A block gripper hangs from a robot by a flat hub plate. When it is changed on site, it is lifted by two of these parts, which also stiffen the plate's long edges. Datum: the plate's upper face and centre.

- Plate: aluminium, 346 (x) by 520 (y), 12 thick. The parts are joined to it permanently, along y at x = ±158.
- The robot's reducer, radius 132, and wrist, whose underside is 104 above the plate, turn relative to the gripper and must stay clear.
- The gripper weighs 110 kg. One part alone must bear it with a shock factor of 2, or 2.2 kN, on a shackle.
- It counts toward the robot's payload, so keep it light.
- 800 a year.

A lifting eye needs height only in the middle, while the plate's edge needs a little stiffness along its length. One upright profile does both. It is laser-cut from 6061, which welds to the plate.

The rib is 500 long and 14 high, and rises to 85 in the centre. That is 19 below the wrist, so the gripper can turn with the ribs in place. At 20 thick its inner face lies at 148, 16 clear of the reducer, and 5 mm of plate remains outside for the weld.

The eye is 30 across, 52 up, with 18 mm of metal above it. Tearing out would shear 2 × 18 × 20 = 720 mm², so 2.2 kN gives 3 MPa. The raised part slopes into the low strip with radii of 20, which avoids a sharp notch at its foot.

CAD program (FreeCAD, mm):

```python
"""Hub rib, drawn flat: x, y and z here are the brief's y, z and x.

y = 0 is the plate's upper face, x = 0 the middle of its length, and z = 0 the rib's face at the brief's x = 148 or -168.
"""

import math
import FreeCAD as App
import Part
from FreeCAD import Vector


def corners(points):
    """The start, middle and end of the arcs that round the corners (x, y, radius) of a polygon."""
    arcs = []
    for before, here, after in zip(points[-1:] + points[:-1], points, points[1:] + points[:1]):
        p = Vector(here[0], here[1], 0)
        r = here[2] if len(here) > 2 else 0
        a = (p - Vector(before[0], before[1], 0)).normalize()
        b = (Vector(after[0], after[1], 0) - p).normalize()
        half = a.getAngle(b) / 2
        setback = r * math.tan(half)
        middle = p + (b - a).normalize() * (r / math.cos(half) - r)
        arcs.append((p - a * setback, middle, p + b * setback))
    return arcs


def outline(points):
    arcs = corners(points)
    edges = []
    for (start, middle, end), after in zip(arcs, arcs[1:] + arcs[:1]):
        if (end - start).Length > 1e-6:
            edges.append(Part.Arc(start, middle, end).toShape())
        edges.append(Part.makeLine(end, after[0]))
    return Part.Face(Part.Wire(edges))


thickness = 20

HUB_RIB = outline([(-250, 0), (250, 0), (250, 14, 4), (60, 14, 20), (30, 85, 20), (-30, 85, 20), (-60, 14, 20), (-250, 14, 4)])
part = HUB_RIB.extrude(Vector(0, 0, thickness))
part = part.cut(Part.makeCylinder(30 / 2, thickness + 2, Vector(0, 52, -1)))  # with a lifting eye

result = part
Part.show(result)
```
